To free a quadcopter's battery, the pilot presses a tab behind the deck, which bends a spring and draws two studs down. This part links finger and spring. Distances run rearward from the line through the two stud screws.
- It is clamped from below against two 7 mm round spacers by M3 screws 25 apart.
- It swings down 10° about a line 19 in front of the datum.
- From 27.5 to 38 it passes under a cross-brace, in a relief 15 wide whose roof lies 0.3 above the clamping plane.
- The deck ends at 41.5, and the finger must reach the tab behind it.
- A fixed edge at 52.5 stops it from below.
- 14 N at the finger frees the pack; it mustn't bend noticeably.
- Outdoor use, bare hands, 300 a year.

A flat lever does the whole job, so it's laser-cut from 2.5 mm 7075-T6, tumbled to take off sharp edges and anodised.

It has three widths. At the spacers it is 34 mm wide, to surround both screws. Through the brace's relief it narrows to 14 mm, which leaves 0.5 mm a side. Behind the deck it opens to a 25 mm tab that ends 67.5 mm behind the screws, 26 mm clear of the deck's edge.

Two windows lighten it. The longer one leaves two strips of 4 mm each in the neck, the weakest place. With 14 N on the tab, 42 mm further back, the stress there is 14 × 42 / (8 × 2.5² / 6) = 71 MPa, far below what 7075 bears.

The part in build123d (millimetres):

```python
"""Release handle. X is forward and Z up. The line through the stud screws lies at X = -35.5, and the spacers bear on the top face, Z = 2.5."""

from functools import cache
from build123d import *

SIDES = (1, -1)  # left, right
SHEET_T = 2.5
M3_CLEAR = 3.2
STUD, STUD_D = (-35.5, 12.5), 9
LEAF_END = -41
HANDLE_END = -103
HANDLE_HALF = 7
TAB_HALF = 12.5


def both(*points):
    """Places on the left side, with their twins on the right."""
    return [(x, side * y) for x, y in points for side in SIDES]


def outline(corners):
    """A face through corners (x, y) or (x, y, radius)."""
    with BuildSketch() as face:
        with BuildLine():
            FilletPolyline(*[c[:2] for c in corners], radius=[c[2] if len(c) > 2 else 0 for c in corners], close=True)
        make_face()
    flat = face.sketch.face()
    return flat if flat.normal_at().Z > 0 else -flat


def mirrored(half):
    """The corners of a left half, followed by those of the right half."""
    return half + [(c[0], -c[1], *c[2:]) for c in reversed(half) if c[1]]


def panel(x0, x1, y0, y1, radius=2.1):
    return outline([(x0, y0, radius), (x1, y0, radius), (x1, y1, radius), (x0, y1, radius)])


@cache
def make_release_handle():
    wide = STUD[1] + STUD_D / 2
    with BuildPart() as handle:
        with BuildSketch():
            add(outline(mirrored([(STUD[0] + STUD_D / 2, wide, 4), (LEAF_END - 1, wide, 4), (-54, HANDLE_HALF, 8), (-87, HANDLE_HALF, 4),
                                  (-92, TAB_HALF, 4), (HANDLE_END, TAB_HALF, 4.5)])))
            add([panel(-47, -35, -7.5, 7.5, 3), panel(-76, -51, -3, 3)], mode=Mode.SUBTRACT)
        extrude(amount=SHEET_T)
        with Locations(*both(STUD)):
            Hole(M3_CLEAR / 2)
    return handle.part


result = make_release_handle()
```
